Five pressure gauges on a gas panel plug into their fittings with a 6.35 mm steel stub. Two rings and a nut seal and hold each stub. This is the ring next to the fitting, and it makes the seal.

- Lengths count outward from the fitting's mouth, with the nut tight.
- Fitting: a conical mouth, 8.3 mm wide, narrowing at 20° a side into a 6.5 mm socket.
- Stub: has a groove 0.15 mm deep, from −1.8 to 3.3 mm.
- Second ring: pushes from outside with a 45° nose, which grows from 6.95 mm at 2.3 mm to 7.95 mm at 2.8 mm.
- Nut: 9.8 mm bore. Its last 1¼ turns, 1.6 mm, close the joint.
- The ring must slide over the plain stub before that.
- Pressure: vacuum to 10 bar, proof 15 bar; inert gas.
- 300 a year.

This ring has to seal twice, on the fitting's cone and on the stub, and still go on by hand. So it is turned from 316 bar with a bore that slides over the stub, and the nut's last turns swage it into the groove. The shape given here is the one to turn. A ring turned to its swaged shape has a 6.05 mm bore, 0.3 mm too small to go over the stub; this one has 6.5 mm, which leaves 0.075 mm a side. Its cone rises at 16° a side from a 7.64 mm nose, so only the nose meets the fitting at first, 0.9 mm inside the mouth.

The nut's last turns drive the ring 0.9 mm further in. Its outside then follows the fitting's 20° cone from a 6.99 mm nose, so it seats over the full depth from −1.8 mm to the mouth. The bore has closed to 6.05 mm, the floor of the groove.

The nose stands against the groove's inner shoulder, which holds the stub in. At proof pressure the gas pushes with 1.5 × π × 6.35² / 4 = 48 N, or 16 MPa on a shoulder 0.15 mm high.

The rear has a 45° countersink, 7.95 mm wide, that the second ring's nose fits. The 9.2 mm outside leaves 0.3 mm a side in the nut.

The model, in CadQuery:

```python
"""Small front ferrule, as turned. It stands where its nose first meets the fitting's cone; z = 0 is the fitting's mouth."""

import math
import cadquery as cq

TUBE_D = 6.35  # the stub, 1/4 inch
FERRULE_CONE = 20  # of the fitting's mouth, a side
MOUTH_D = 8.3
FERRULE_D = 9.2
NOSE = 1.8
FRONT = 2.8
CAM = 0.8
BORE = 6.5  # slides over the stub; swaging closes it to the groove's floor
TURNED_CONE = 16  # a side; swaging brings it to the fitting's
PULL_UP = 0.9  # the nut's last turns drive the ring so far in


def cone_d(z):
    return MOUTH_D + 2 * z * math.tan(math.radians(FERRULE_CONE))


hole = BORE
nose, back, mouth = PULL_UP - NOSE, PULL_UP + FRONT, TUBE_D + 2 * CAM
heel = nose + (FERRULE_D - cone_d(nose)) / 2 / math.tan(math.radians(TURNED_CONE))

ferrule = (
    cq.Workplane("XZ")
    .moveTo(hole / 2, nose)
    .lineTo(cone_d(nose) / 2, nose)
    .lineTo(FERRULE_D / 2, heel)
    .lineTo(FERRULE_D / 2, back)
    .lineTo(mouth / 2, back)
    .lineTo(hole / 2, back - (mouth - hole) / 2)
    .close()
    .revolve(360, (0, 0), (0, 1))
)

result = ferrule
```
